This bar runs inside a milling spindle's shaft and pulls the tool into its taper. Positions in mm behind the bar's front end, with no tool in place.

- Front: a gripper screws in, M12 × 1.25, stud 16 long; it pulls with 8.8 kN.
- Disc springs, bore 18.3, outside 35.5, lie round the bar from 6 to 227.8 and push it rearward. Ahead of them is a seat with an 18.2 bore.
- The shaft's bore is 36.
- A 16 mm cross pin at 242.1 pushes the bar 6.5 forward with up to 17.3 kN. It passes through slots in the shaft that end at 250.
- Air at 6 bar comes from behind and must reach the gripper without escaping through the slots.
- One million strokes; 400 bars a year.

One piece of 42CrMo4, turned, drilled, hardened and ground, does the whole job: an 18 mm stem inside the springs and a 35.95 mm head that they push on.

The stem is weakest round the M12 thread, where 8,800 N / 141 mm² gives 62 MPa.

The head starts at 227.8 mm and holds the cross pin. A 4 mm hole along the axis carries the air. The pin would block it, so a groove 4 mm wide and 2 mm deep leads round the pin. Its two ways together pass 16 mm², more than the hole's 12.6 mm².

The O-ring groove sits at 263 mm. Even with the bar fully forward its front edge stays 4 mm behind the slots, so air cannot get round the head to them. That sets the length of 270 mm. A little can still leak along the pin.

CAD program (build123d, mm):

```python
"""Drawbar."""

from build123d import *

RUN = 0.05
EDGE = 0.5
SEAL_W = 4.15
HOLDER_L = 65.4
STUD_SHOULDER = 28
STUD_L = 35
OVERTRAVEL = 1.5
RELEASE = 5
KNOCK_OUT = 0.7
SPRING_BORE, SEAT_Z = 36, 142
PIN_D = 16
PIN_Z = 384
GRIP_Z = HOLDER_L + STUD_SHOULDER + OVERTRAVEL
FINGER_TO = 39
ROOT_R = 0.6
EJECTOR_AT = STUD_L - STUD_SHOULDER + RELEASE - KNOCK_OUT
CORE_Z = GRIP_Z + EJECTOR_AT
CORE_BODY_AT = FINGER_TO + 1 - EJECTOR_AT
CORE_BODY_L = 6
BAR_THREAD = (12, 1.25)
BAR_THREAD_L = 17
BLAST_D = 4
CORE_SHOULDER_AT = CORE_BODY_AT + CORE_BODY_L
SHIM_T = 1
SEAT_L = 6
STACK_L = 221.7
STACK_Z = SEAT_Z + SEAT_L
BAR_Z, BAR_L, BAR_D = CORE_Z + CORE_SHOULDER_AT + SHIM_T, 270, 18
BAR_HEAD_AT = STACK_Z + STACK_L - BAR_Z
BAR_SEAL_D, BAR_SEAL_AT, BYPASS_D = 31, 263, 20
DRAWBAR = ([(BAR_D, 0, EDGE), (BAR_D, BAR_HEAD_AT), (SPRING_BORE - RUN, BAR_HEAD_AT, 0.2), (SPRING_BORE - RUN, BAR_L, 1)], [(0, 0), (0, BAR_L)])
FRONT = Rot(180, 0, 0)
RIM = Rot(0, 90, 0)


def around(circle, angles, z, facing):
    """Places on a circle whose z axes point to the front, to the rear or out of the rim."""
    return [Rot(0, 0, angle) * Pos(circle / 2, 0, z) * facing for angle in angles]


def section(outside, inside, roots=()):
    """Half the section of a turned piece; roots are the corners that have a radius."""
    corners = outside + inside[::-1]
    with BuildSketch(Plane.XZ) as half:
        Polygon(*[(d / 2, z) for d, z, *_ in corners], align=None)
        for d, z, size in [corner for corner in corners if len(corner) == 3]:
            chamfer(half.vertices().sort_by_distance((d / 2, z))[0], size)
        for d, z in roots:
            fillet(half.vertices().sort_by_distance((d / 2, z))[0], ROOT_R)
    return half.sketch


def groove(face_d, floor_d, width, middle):
    with Locations((0, 0, middle)):
        ring = Cylinder(max(face_d, floor_d) / 2, width, mode=Mode.PRIVATE) - Cylinder(min(face_d, floor_d) / 2, width, mode=Mode.PRIVATE)
    add(ring, mode=Mode.SUBTRACT)


def core(thread):
    return round(thread[0] - thread[1], 1)


def tapped_hole(thread, depth, run_out=3):
    d, pitch = thread
    CounterSinkHole(d / 2, d / 2 + EDGE, depth, 90)
    Hole(core(thread) / 2, depth + run_out * pitch)


with BuildPart() as bar:
    revolve(section(*DRAWBAR), Axis.Z)
    groove(SPRING_BORE, BAR_SEAL_D, SEAL_W, BAR_SEAL_AT)
    Hole(BLAST_D / 2)  # air that blows the socket clean
    with Locations(FRONT):
        tapped_hole(BAR_THREAD, BAR_THREAD_L)
    with Locations(around(0, [0], PIN_Z - BAR_Z, RIM)):
        Hole(PIN_D / 2)
        Cylinder(BYPASS_D / 2, BLAST_D, mode=Mode.SUBTRACT)  # leads the air round the pin

result = bar.part
```
